- Guards the outer end of each motor pod on a spraying drone, and holds the window of a light inside.
- Datum: where the arm's axis crosses the rotor's axis; out is along the arm.
- The pod is a squarish oval, 156 × 100 mm at arm level. It is 150 × 99 mm both 19 mm above and 13 mm below.
- Its end is open, 54 mm wide, from 3 mm below to 11 mm above the arm's axis.
- In the opening are two flat faces with M3 threads, 57.7 mm out, 20 mm to each side and 4 mm up.
- The light shines outward between them and needs a clear window of 22 × 10 mm, 4 mm up.
- Load: knocks from stalks, trailer sides and handling; none that is steady.
- Sunlight, pesticide spray, daily washing.
- 32,000 a year.

A guard should meet the obstacle before the pod does, so this one reaches 88 mm out, 10 mm past the pod's end. It is a shell of PC-ABS, a tough plastic that can flex under a knock.

The wall is 2 mm measured square to the arm, but 3 mm at the place 78 mm out where the sides turn in sharply. With 2 mm it would be only 1.3 mm thick there, and 0.9 mm under the two grooves along the outside, just where a knock lands. So the inside is 70 mm wide at that place, not 72. That gives 2 mm of wall there, and 1.6 mm under the grooves. Across the front the grooves leave 1.4 mm, and 1.3 mm where the sides first bend, 56 mm out.

The shell wraps the pod's end from 22 mm outward and narrows from 104 to 54 mm. Its upper and lower lips follow the pod's oval with about 0.4 mm of room at the sides and 0.8 mm at the end, so the screws seat before the lips touch.

Two hollow posts, 10 mm across, reach back to the threaded faces. The screw heads sit at the bottom of these wells, 28 mm behind the front, out of reach of a trailer side.

The screws keep the plastic under them stressed, and solvents in some pesticides crack stressed PC-ABS. Guards screwed to a pod must still be wetted with the sprays in use and watched for cracks before this plastic is settled. For the sunlight it must be a UV-stabilised grade.

The light's window lies between the posts. It narrows 1° outward, so the core that forms the inside can form the window too. The whole shape opens toward the pod and is drawn off along the arm.

The model, in build123d:

```python
"""Bumper."""

import math
from build123d import *

ADD = Mode.ADD
CUT = Mode.SUBTRACT
SIDES = (1, -1)  # right, left
DRAFT = 1
WALL = 2  # of moulded covers
CLEAR = {2.5: 2.9, 3: 3.4, 4: 4.5, 5: 5.5, 6: 6.6}  # clearance holes, ISO 273 medium


def slope(angle):
    return math.tan(math.radians(angle))


HORN_X = 58
HORN_Y = 20
HORN_Z = 4
BUMPER_ROWS = [(22, 52, -13, 21), (56, 48, -12.5, 20.5), (78, 38, -12, 19), (88, 27, -9, 16)]  # x, half width, bottom, top
BUMPER_ROOM = [*BUMPER_ROWS[:2], (78, 37, -12, 19), BUMPER_ROWS[3]]  # the inside lies a wall within these; 37, not 38, keeps the wall 2 thick where the sides turn in
BUMPER_SEAT, BUMPER_X = (76.5, 50, 2.6), HORN_X - 0.3
LENS_W, LENS_H, BUMPER_GROOVES = 22, 10, (-5, 12)


def corners(points, radius=0, inset=0):
    """For each corner of a polygon moved in by inset: where its round starts, passes and ends."""
    way = math.copysign(1, sum(a[0] * b[1] - b[0] * a[1] for a, b in zip(points, [*points[1:], points[0]])))
    found = []
    for k, point in enumerate(points):
        before, here, after = (Vector(*points[(k + i) % len(points)][:2]) for i in (-1, 0, 1))
        u, v = (here - before).normalized(), (after - here).normalized()
        turn = math.atan2(u.cross(v).Z, u.dot(v)) * way
        inward = Vector(-(u + v).Y, (u + v).X).normalized() * way
        here += inward * (inset / math.cos(turn / 2))
        r = point[2] if len(point) > 2 else radius
        r = max(r - inset * math.copysign(1, turn), 0.3) if r else 0
        reach = r * abs(math.tan(turn / 2))
        found.append((here - u * reach, here + inward * math.copysign(r / math.cos(turn / 2) - r, turn), here + v * reach))
    return found


def outline(points, radius=0, inset=0, z=0):
    """A polygon with rounded corners; a third number is that corner's own radius."""
    rounds, edges = corners(points, radius, inset), []
    for (start, middle, end), following in zip(rounds, [*rounds[1:], rounds[0]]):
        if (end - start).length > 1e-6:
            edges.append(Edge.make_three_point_arc(start, middle, end))
        if (following[0] - end).length > 1e-6:
            edges.append(Edge.make_line(end, following[0]))
    return Pos(0, 0, z) * Face(Wire(edges))


def oblong(x0, x1, y0, y1=None):
    y0, y1 = (-y0, y0) if y1 is None else (y0, y1)
    return [(x0, y0), (x1, y0), (x1, y1), (x0, y1)]


def centred(length, width, x=0, y=0):
    return oblong(x - length / 2, x + length / 2, y - width / 2, y + width / 2)


def oval(z, a, b, fullness):
    """Four conic quarters; fullness 2 is an ellipse, and more is squarer."""
    shoulder = 2 ** (1 - 1 / fullness) - 1
    ends = [Vector(s * a, t * b, 0) * 2 ** (-1 / fullness) for s, t in ((1, -1), (1, 1), (-1, 1), (-1, -1), (1, -1))]
    tips = [Vector(a, 0, 0), Vector(0, b, 0), Vector(-a, 0, 0), Vector(0, -b, 0)]
    weight = (1 - shoulder) / (2 * shoulder)
    return Pos(0, 0, z) * Face(Wire([Edge.make_bezier(start, tip * (1 + shoulder), end, weights=[1, weight, 1]) for start, tip, end in zip(ends, tips, ends[1:])]))


def pad(points, z0, z1, radius=0, draft=0, inset=0, mode=ADD, on=Plane.XY):
    """Extrudes an outline from z0 to z1; it narrows on the way by the draft."""
    first = on * outline(points, radius, inset, z0)
    if draft:
        return loft([first, on * outline(points, radius, inset + abs(z1 - z0) * slope(draft), z1)], ruled=True, mode=mode)
    return extrude(first, abs(z1 - z0), dir=on.z_dir * math.copysign(1, z1 - z0), mode=mode)


def bosses(points, d, z0, z1, draft=0, mode=ADD, on=Plane.XY):
    """Round bosses of diameter d at z0, narrowing toward z1 by the draft."""
    high, made = abs(z1 - z0), []
    for x, y in points:
        foot = Plane(on.from_local_coords((x, y, z0)), x_dir=on.x_dir, z_dir=on.z_dir * math.copysign(1, z1 - z0))
        made.append(Solid.make_cone(d / 2, d / 2 - high * slope(draft), high, foot) if draft else Solid.make_cylinder(d / 2, high, foot))
    add(made, mode=mode)


def holes(points, d, z0, z1, draft=0, on=Plane.XY):
    """Holes of diameter d at z0, widening toward z1 by the draft."""
    bosses(points, d, z0, z1, -draft, CUT, on)


ALONG_X = Plane.YZ

tip, wells = BUMPER_ROWS[-1][0], [(s * HORN_Y, HORN_Z) for s in SIDES]
section = lambda x, half, low, high, inset=0: ALONG_X * outline(oblong(-half, half, low, high), 6, inset, x)
seat = BUMPER_X
with BuildPart() as room:
    loft([section(min(x, tip - WALL), *row, WALL) for x, *row in BUMPER_ROOM], ruled=True)
    extrude(oval(-20, *BUMPER_SEAT), 50, dir=(0, 0, 1))
    holes(wells, 10, seat, tip, 0.6, ALONG_X)
with BuildPart() as grooves:
    for z in BUMPER_GROOVES:
        pad(centred(120, 1.2, 0, z), BUMPER_ROWS[0][0] + 6, tip + 1, draft=-0.6, on=ALONG_X)
    loft([section(min(x, tip - 0.6), *row, 0.6) for x, *row in BUMPER_ROWS], ruled=True, mode=CUT)
with BuildPart() as bumper:
    loft([section(*row) for row in BUMPER_ROWS], ruled=True)
    add(room.part, mode=CUT)
    add(grooves.part, mode=CUT)
    holes(wells, 6.6, seat + WALL, tip, 0.6, ALONG_X)
    holes(wells, CLEAR[3], seat, seat + WALL, DRAFT, ALONG_X)
    pad(centred(LENS_W, LENS_H, 0, HORN_Z), tip - WALL, tip, 3, DRAFT, -0.1, CUT, ALONG_X)

result = bumper.part
```
